- A light blue cover for the round hubs on both sides of a toy puppy's four paws. It should look like a machine's hub, with a bar across it.
- The hub's end is a flat face, 31.6 mm in diameter with its edge rounded by 1 mm.
- A ring stands on that face, concentric with it: 24 mm outside, 21.6 mm inside, 1.2 mm high.
- The bar slants by 15° one way on the hind paws, and by 20° the other way on the front ones.
- The floor lies 20 mm below the hub's centre.
- No load but knocks and a child's fingernails; it must not come off.
- Eight to a toy: 800,000 a year.

Two slants could mean two parts, but the seat is round. I leave out any key, and the assembler turns the cap to its slant in a jig before the glue sets. One mould then makes all 800,000.

The cap is ABS, 30.4 mm in diameter, just inside the hub's edge, so a fingernail finds little to lift. A recess of 24.1 mm, 1.3 mm deep, drops over the ring. It centres the cap with 0.05 mm all round, leaves 0.1 mm above the ring for glue, and lets the rim sit flat.

The body is 4 mm high with a sloping shoulder. The bar is 8.0 mm wide at its foot, low on the shoulder, and rises 1.7 mm higher. A dish in the middle, with a small ridge in it, gives the look of a hub. It also thins the plastic there to 1.4 mm, where bar and body would otherwise make a thick lump that sinks. The bar's two ends stay up to 5.4 mm thick and may sink a little. Everything is drawn along the axis.

CAD program (build123d, mm):

```python
"""Hub cap."""

import math
from build123d import *

DRAFT = 1.5
CONE_R = 15.8
HUB_CAP_H = 4
HUB_SPIGOT_D = 24


def polar(r, angle, about=(0, 0)):
    return (about[0] + r * math.cos(math.radians(angle)), about[1] + r * math.sin(math.radians(angle)))


def heading(a, b):
    return math.degrees(math.atan2(b[1] - a[1], b[0] - a[0]))


def slope(angle):
    return math.tan(math.radians(angle))


def outline(circles, inset=0):
    """The face within a band that is laid anticlockwise round the circles."""
    if len(circles) == 1:
        return Face(Wire.make_circle(circles[0][2] - inset, Plane(origin=(*circles[0][:2], 0))))
    pairs = list(zip(circles, [*circles[1:], circles[0]]))
    normals = [heading(a, b) - math.degrees(math.acos((a[2] - b[2]) / math.dist(a[:2], b[:2]))) for a, b in pairs]
    edges = []
    for (a, b), before, after in zip(pairs, [normals[-1], *normals], normals):
        sweep = (after - before) % 360 - 360 * (a[2] < 0)
        edges.append(Edge.make_three_point_arc(*(polar(a[2] - inset, before + sweep * k, a) for k in (0, 0.5, 1))))
        edges.append(Edge.make_line(polar(a[2] - inset, after, a), polar(b[2] - inset, after, b)))
    return Face(Wire(edges))


def oblong(length, width, r, at=(0, 0)):
    return [(at[0] + i * (length / 2 - r), at[1] + j * (width / 2 - r), r) for i, j in ((1, -1), (1, 1), (-1, 1), (-1, -1))]


def box_corners(x0, x1, y0, y1):
    return [(x0, y0), (x1, y0), (x1, y1), (x0, y1)]


def slab(circles, top, edge=0, inset=0, bottom=0, draft=DRAFT):
    """A drafted body on an outline, its top edge rounded; with inset, the same body so far under its skin."""
    with BuildPart() as body:
        extrude(Pos(0, 0, bottom) * outline(circles, inset), top - inset - bottom, dir=(0, 0, 1), taper=draft)
        if edge - inset > 0.2:
            fillet(body.faces().sort_by(Axis.Z)[-1].edges(), edge - inset)
    return body.part


def turned(points, arc=360):
    """A body of revolution about z from its half section (r, z); a third number rounds that corner."""
    with BuildPart() as body:
        with BuildSketch(Plane.XZ) as section:
            with BuildLine():
                Polyline(*(p[:2] for p in points), close=True)
            make_face()
            for p in points:
                if len(p) > 2 and p[2] > 0.2:
                    fillet(section.vertices().sort_by_distance((p[0], p[1], 0))[0], p[2])
        revolve(axis=Axis.Z, revolution_arc=arc)
    return body.part


def prism(points, z0, z1, draft=0):
    """On an anticlockwise polygon at z0; draft widens it toward z1."""
    grow, far = abs(z1 - z0) * slope(draft), []
    for a, b, c in zip([points[-1], *points], points, [*points[1:], points[0]]):
        turn = (heading(b, c) - heading(a, b) + 180) % 360 - 180
        far.append(polar(grow / math.cos(math.radians(turn / 2)), heading(a, b) - 90 + turn / 2, b))
    near, far = [(*p, z0) for p in points], [(*p, z1) for p in far]
    sides = [(near[k - 1], near[k], far[k], far[k - 1]) for k in range(len(near))]
    return Solid(Shell([Face(Wire.make_polygon(corners)) for corners in (near, far, *sides)])).fix()


r = CONE_R - 0.6
with BuildPart() as cap:
    add(turned([(0, 0), (r, 0), (r - 0.1, 0.9), (r - 4, HUB_CAP_H, 1.5), (0, HUB_CAP_H)]))
    add(turned([(0, 0.5), (r - 0.5, 0.5), (r - 0.7, 3), (r - 3.4, HUB_CAP_H + 1.7, 1), (0, HUB_CAP_H + 1.7)]) & prism(box_corners(-20, 20, -4.2, 4.2), 0, 7, -8))  # the bar across it
    add(turned([(0, HUB_CAP_H - 1.3), (6.8, HUB_CAP_H - 1.3), (8.2, 7), (0, 7)]), mode=Mode.SUBTRACT)
    add(slab(oblong(15, 3.4, 0.6), HUB_CAP_H - 0.2, 0.4, bottom=HUB_CAP_H - 1.4, draft=8))  # the ridge in its dish
    add(turned([(0, 0), (HUB_SPIGOT_D / 2 + 0.05, 0), (HUB_SPIGOT_D / 2 + 0.05, 1.3), (0, 1.3)]), mode=Mode.SUBTRACT)

result = cap.part
```
